Background: a servo motor's rear bearing sits in an aluminium bracket, and its outer ring has to be held down from behind, under the encoder. Heights are from the bracket's deck.
- The bearing, a sealed 6201, is 32 mm outside; its ring stands 0.08 to 0.2 mm above the deck. The seal in the outer ring has a 19 mm bore, and the inner ring is 18.4 mm across.
- A pressing tool must reach the inner ring with the part in place.
- Rearward thrust: 158 N.
- The deck lies in a 44.8 mm bore, with M2.5 threads on a 38 mm circle at 30°, 150° and 270°, and a 2.5 mm dowel on that circle at 48°.
- Three encoder feet, 6.4 mm wide, stand on the deck from 16.6 mm radius outward, at 90°, 210° and 330°. The encoder's plate begins 2 mm up, with 5.2 mm holes over the three M2.5 threads.
- 100,000 a year.

Between deck and encoder there are only 2 mm, and the bearing ring already takes up to 0.2. A flat plate of 1.5 mm leaves 0.3 mm free. S355, stamped and zinc-plated, suits a flat part at this volume, and each screw takes only 158 / 3 = 53 N of thrust.

The 25 mm bore leaves the pressing tool room round the 18.4 mm inner ring, and still covers the whole steel face of the outer ring, which ends at about 27.4 mm diameter: (32 - 27.4) / 2 = 2.3 mm of radius. Further in, the plate lies over the seal.

The outside is 44.6 mm, so the bracket's bore centres it. Three notches, 7.2 mm wide, clear the feet by 0.4 mm on each side. They stop at 16.2 mm radius, just outside the bearing, so the ring is covered all the way round. Their corners are rounded to only 0.5 mm, which leaves 0.36 mm to the feet's sharp corners. The play at bore and dowel can shift a notch 0.27 mm sideways, and its corner then still clears the foot by 0.1 mm. Rounded to 1 mm, it would leave only 0.15 mm at rest, and foul the foot by 0.06 mm when shifted.

A 2.7 mm hole over the dowel turns the plate to its place, and 2.9 mm holes pass the screws.

The part in OpenSCAD (millimetres):

```openscad
// Retainer. It lies on the rear bearing's outer ring, centred by the collar's bore and clocked by the dowel; the encoder base's feet pass its notches.
// z = 0 is its underside, which lies 0.08 to 0.2 above the bracket's deck.

$fn = 96;

M25_CLEAR = 2.9;
COLLAR_BORE = 44.8;
MOUNT_ANGLE = 90;
RETAINER_CIRCLE = 38;
RETAINER_ANGLE = 30;
CLOCK_ANGLE = 48;
CLOCK_D = 2.5;
RETAINER_T = 1.5;
RETAINER_BORE = 25;
RETAINER_PLAY = 0.2;
RETAINER_R = 0.5;  // a radius of 1 could foul the feet's sharp corners
FOOT_W = 6.4;
FOOT_FROM = 16.6;
FOOT_ROOM = 0.4;

module polar(radius, degrees) {
    rotate(degrees) translate([radius, 0]) children();
}

module spots(circle, count, angle) {
    for (k = [0 : count - 1])
        polar(circle / 2, angle + 360 / count * k) children();
}

module round_corners(r) {
    offset(r = r) offset(delta = -r)      // outer corners
        offset(r = -r) offset(delta = r)  // inner corners
            children();
}

module outline() {
    round_corners(RETAINER_R)
        difference() {
            circle(d = COLLAR_BORE - RETAINER_PLAY, $fn = 192);
            spots(2 * (FOOT_FROM - FOOT_ROOM), 3, MOUNT_ANGLE)
                translate([0, -FOOT_W / 2 - FOOT_ROOM])
                    square([COLLAR_BORE / 2, FOOT_W + 2 * FOOT_ROOM]);
        }
}

module retainer() {
    linear_extrude(RETAINER_T)
        difference() {
            outline();
            circle(d = RETAINER_BORE, $fn = 192);
            spots(RETAINER_CIRCLE, 3, RETAINER_ANGLE)
                circle(d = M25_CLEAR);
            polar(RETAINER_CIRCLE / 2, CLOCK_ANGLE)
                circle(d = CLOCK_D + RETAINER_PLAY);
        }
}

retainer();
```
